- Breaks up and cools the arc when a fuse switch opens at up to 160 A, 690 V.
- Four stand in a row in each pole's arc chamber, 2.9 mm from one to the next. A fuse blade leaves its contact by moving through them, from one plate to the next.
- Datum: the fuse's middle height. The blade is 6 mm thick across the row, and its tip sweeps past the plates at up to 39.2 mm.
- The plastic chamber has a groove for each plate, which tapers from 14.1 x 1.5 mm at the top to 13.7 x 1.1 mm at its foot, at 35 mm. The chamber's floor is at 32 mm, and at 52 mm lips are melted over the plates' top edges.
- Plates drop in from above.
- 360,000 a year, so every operation counts.

The arc should go from the blade into the plate, so the plate has to straddle the blade's tip. It starts at 35 mm with two horns, and the notch between them is 7.6 mm wide, 0.8 mm clear of the blade at each side. The notch stays straight for 5.5 mm, past the 4.2 mm that the tip enters, and then narrows to a point at 8 mm. Steel is magnetic and draws the arc up into that point. The 9 mm of plate above it takes the heat.

At 1 mm thick, plates 2.9 mm apart leave gaps of 1.9 mm, which cut the arc into short pieces. The width is 13.6 mm.

The shape is flat, so a stamping tool notches it from strip and shears it off, with no bending. Low-carbon DC01 is cheap and magnetic. Nickel plating keeps it from rusting.

CAD program (CadQuery, mm):

```python
"""Splitter plate. Its horns flank the tip of the leaving blade, which draws its arc through the notch.

Y points up from the horns' lower ends, which stand 35 mm above the fuse's middle height.
"""

import cadquery as cq

CHAMBER_END = 52
SPLITTER_WIDE = 13.6
SPLITTER_START = 35
SPLITTER_THICK = 1
SPLITTER_NOTCH = [(-3.8, 0), (-3.8, 5.5), (0, 8), (3.8, 5.5), (3.8, 0)]

splitter_long = CHAMBER_END - SPLITTER_START

notch = cq.Workplane("XY").polyline(SPLITTER_NOTCH).close().extrude(SPLITTER_THICK, both=True)

result = (
    cq.Workplane("XY")
    .center(0, splitter_long / 2)
    .rect(SPLITTER_WIDE, splitter_long)
    .extrude(SPLITTER_THICK / 2, both=True)
    .cut(notch)
)
```
